This plate is the bottom of a walking robot's foot: it spreads the load from a force sensor over a glued-on tread. Measured from the ankle axis, the sensor's lower face lies 59 mm down and the top of the tread 69 mm down. The sensor is 76 mm across, centred under the axis, with four M5 threads on a 56 mm circle at 45 degrees to the walking direction; they are reached from below, and nothing may stand out into the tread. The foot may extend 185 mm forward, 100 mm back and 65 mm to each side. Robot and payload together, 1.45 kN, can bear on one foot 140 mm ahead of the axis. It works indoors on concrete and steel. We need 40 a year.

Sensor and tread leave 10 mm, so the plate is 10 mm thick. It reaches 165 mm forward, beyond the 140 mm load point, and 85 mm back, and is 110 mm wide.

The forefoot can be lighter. Two pockets of 32 x 96 mm, open at the top, leave a 4 mm floor, a 10 mm rib between them and a full-height rim. Where they reach full width, 63 mm ahead of the axis, the moment is 1.45 kN x 77 mm = 112 N m. Ribs and floor together then see about 125 MPa. 6061-T6 carries that, so the dearer 7075 isn't needed.

It is milled from plate in two set-ups, with 11 mm pocket corners for a stout cutter. The four screw heads sink 5.3 mm into the underside, clear of the tread. A 36 mm hole under the sensor saves more weight, and the upper edge has a 2 mm chamfer.

CAD program (OpenSCAD, mm):

```openscad
// Foot plate.

$fn = 96;
eps = 0.01;

CLEARANCE = 5.5;   // M5
COUNTERBORE = 9.2;

EDGE = 2;
ANKLE_HEIGHT = 74;
SOLE_T = 5;
FOOT_T = 10;
SENSOR_PCD = 56;
FOOT = both_sides([[42, -165, 32], [56, -90, 120], [44, 85, 28]]);  // the soles' outline

bottom = SOLE_T - ANKLE_HEIGHT;

// An outline's half at x > 0, completed by its mirror image.
function both_sides(corners) = concat(
    corners,
    [for (i = [len(corners) - 1 : -1 : 0]) [-corners[i][0], corners[i][1], corners[i][2]]]
);

function xy(c) = [c[0], c[1]];
function unit(v) = v / norm(v);

// The arc of radius r that rounds corner p between a and b, counterclockwise.
function rounded(a, p, b, r, steps = 24) =
    let (
        u = unit(a - p),
        v = unit(b - p),
        half = acos(u * v) / 2,
        centre = p + unit(u + v) * r / sin(half),
        start = atan2(-u[1], -u[0]) - 90,
        turn = 180 - 2 * half
    )
    [for (i = [0 : steps])
        let (t = start + turn * i / steps)
        centre + r * [cos(t), sin(t)]];

// A convex outline from corners [x, y, radius].
module outline(corners) {
    n = len(corners);
    polygon([
        for (i = [0 : n - 1])
            each rounded(xy(corners[(i + n - 1) % n]), xy(corners[i]),
                         xy(corners[(i + 1) % n]), corners[i][2])
    ]);
}

module rectangle_rounded(width, height, r) {
    offset(r = r)
        square([width - 2 * r, height - 2 * r], center = true);
}

// A hole up from the underside, with its counterbore there.
module counterbored(deep, sunk) {
    translate([0, 0, -eps]) {
        cylinder(d = CLEARANCE, h = deep + 2 * eps);
        cylinder(d = COUNTERBORE, h = sunk + eps);
    }
}

module plate() {
    difference() {
        // chamfered along the top edge
        hull() {
            linear_extrude(FOOT_T - EDGE)
                outline(FOOT);
            linear_extrude(FOOT_T)
                offset(delta = -EDGE)
                    outline(FOOT);
        }

        for (x = [-21, 21])
            translate([x, -100, 4])
                linear_extrude(FOOT_T)
                    rectangle_rounded(32, 96, 11);

        // between sensor and sole
        translate([0, 0, -eps])
            cylinder(d = SENSOR_PCD - 20, h = FOOT_T + 2 * eps);

        for (a = [45 : 90 : 315])
            rotate([0, 0, a])
                translate([SENSOR_PCD / 2, 0, 0])
                    counterbored(FOOT_T, 5.3);
    }
}

translate([0, 0, bottom])
    plate();
```
